Resting on a half-cut shaft, a pair of these props keeps a circuit breaker's trip latch from swinging; when the half shaft turns, they must fall and free the latch. With the latch held, and from the axis of the props' 10 mm pivot shaft, each prop holds one 12 mm roller, 4 mm wide, centred 18 mm behind and 1.9 mm above, which pushes rearwards with 650 N and, once free, swings rearwards at 33 mm radius about a point 26.5 mm behind and 30 mm below. The 10 mm half shaft lies 76.5 mm behind and 33 mm below, may take 50 N from each prop, and must stay turned until the latch is back; a light spring anchored 58.5 mm behind and 12 mm above lifts the pair by a 3 mm pin; 10,000 greased operations, 6,000 props a year.

The prop must hold 650 N yet lean on the half shaft with less than 50 N. Its tooth stands behind the roller with the flank tilted 10°, so the force passes 5 mm from the pivot's axis. The tail rests 83 mm out: 650 x 5 / 83 = 39 N. If the force passed through the axis, it could not push the prop down against its spring.

A fall of 14° takes the tooth below the roller's path. Its top is cut to a 27 mm arc, the roller's 33 mm swing less its 6 mm radius.

The tail ends in an arc about the pivot, 0.15 mm short of the half shaft's axis. After the fall this rim stands in the half shaft's cut and keeps it turned until the prop rises.

The prop is laser-cut from 4 mm sheet, the roller's width. Roller and half shaft bear on narrow lines, so 16MnCr5 is case-hardened 0.6 mm deep. The 10 mm bore, cut small and honed to size after hardening, is pressed on the pivot shaft's 10.03 mm seat. The spring pin's hole is honed likewise, to 2.98 mm, and grips the 3 mm pin.

The part in FreeCAD (millimetres):

```python
"""Trip prop."""

import math
import FreeCAD as App
import Part
from FreeCAD import Vector

O = (0, 0)


def polar(r, angle, about=O):
    return (about[0] + r * math.cos(math.radians(angle)), about[1] + r * math.sin(math.radians(angle)))


def bearing(a, b):
    return math.degrees(math.atan2(b[1] - a[1], b[0] - a[0]))


def swung(point, angle, about=O):
    return polar(math.dist(about, point), bearing(about, point) + angle, about)


def seen_from(origin, point):
    return (point[0] - origin[0], point[1] - origin[1])


PRESS = 0.02  # holes of pressed dowels are reamed so much under size
LATCH_AT = (48, 240)
TRIP_AT = (98, 237)
HALF_D = 10
OUTER_LINK_T = 4
LATCH_ROLLER_D, LATCH_ROLLER_ARM, LATCH_ROLLER_ANGLE = 12, 33, 105
PROP_AT = (21.5, 270)
PROP_DROP = 14
PROP_TOOTH = -10
LATCH_ROLLER_SET = polar(LATCH_ROLLER_ARM, LATCH_ROLLER_ANGLE, LATCH_AT)
PROP_POST = swung((74, 256), -PROP_DROP, PROP_AT)


def disc(d, t, centre=O):
    """A disc of thickness t, halfway about the XY plane."""
    return Part.makeCylinder(d / 2, t, Vector(centre[0], centre[1], -t / 2))


def poly(points, t):
    """A polygon of thickness t, halfway about the XY plane; a point's third number is the radius of its corner."""
    corners = [Vector(p[0], p[1], -t / 2) for p in points]
    rounds = []
    for i, corner in enumerate(corners):
        radius = points[i][2] if len(points[i]) > 2 else 0
        if not radius:
            rounds.append((corner, None, corner))
            continue
        back = (corners[i - 1] - corner).normalize()
        ahead = (corners[(i + 1) % len(corners)] - corner).normalize()
        half = back.getAngle(ahead) / 2
        start = corner + back * (radius / math.tan(half))
        middle = corner + (back + ahead).normalize() * (radius / math.sin(half) - radius)
        end = corner + ahead * (radius / math.tan(half))
        rounds.append((start, middle, end))
    edges = []
    for i, (start, middle, end) in enumerate(rounds):
        edges.append(Part.LineSegment(rounds[i - 1][2], start).toShape())
        if middle:
            edges.append(Part.Arc(start, middle, end).toShape())
    return Part.Face(Part.Wire(edges)).extrude(Vector(0, 0, t))


def make_trip_prop():
    """Its tail rests on the half shaft. Once let go it ducks under its roller, and its rim keeps the half shaft turned until the roller is back in front of the tooth."""
    reach, roller = math.dist(PROP_AT, TRIP_AT) - 0.15, seen_from(PROP_AT, LATCH_ROLLER_SET)
    edge = bearing(PROP_AT, TRIP_AT) + math.degrees(math.asin((HALF_D / 2 + 0.4) / reach))
    rim, seat = edge + PROP_DROP + 1.5, roller[1] - LATCH_ROLLER_D / 2
    touch, track = polar(LATCH_ROLLER_D / 2 + 0.1, PROP_TOOTH, roller), swung(seen_from(PROP_AT, LATCH_AT), PROP_DROP)
    root = polar((touch[1] - seat) / math.cos(math.radians(PROP_TOOTH)), PROP_TOOTH - 90, touch)

    arm = poly([(0, -6), (4, -14, 4), (35, -15.3, 10), polar(reach - 8, edge), polar(reach + 5, edge), polar(reach + 5, rim), (*polar(reach - 6, rim), 2),
                (*polar(reach - 6, edge + 8), 3), (57, -10), (root[0], seat), (10, seat), (0, 4)], OUTER_LINK_T)
    arm = arm.common(disc(2 * reach, 2 * OUTER_LINK_T))
    tooth = poly([root, polar(8, PROP_TOOTH + 90, touch), (55, 8), (55, -12), (root[0], -12)], OUTER_LINK_T)
    tooth = tooth.common(disc(2 * LATCH_ROLLER_ARM - LATCH_ROLLER_D, 2 * OUTER_LINK_T, track))
    # the hub's seam is turned into the arm
    hub = disc(16, OUTER_LINK_T).rotated(Vector(0, 0, 0), Vector(0, 0, 1), -45)
    part = arm.multiFuse([tooth, hub]).removeSplitter()

    part = part.cut(disc(10, 2 * OUTER_LINK_T))
    part = part.cut(disc(3 - PRESS, 2 * OUTER_LINK_T, swung(seen_from(PROP_AT, PROP_POST), PROP_DROP)))

    # stand the profile up in the YZ plane: x to Y, y to Z, thickness along X
    upright = App.Placement(Vector(0, 0, 0), App.Rotation(Vector(1, 1, 1), 120))
    return part.transformed(upright.toMatrix())


result = make_trip_prop()
Part.show(result)
```
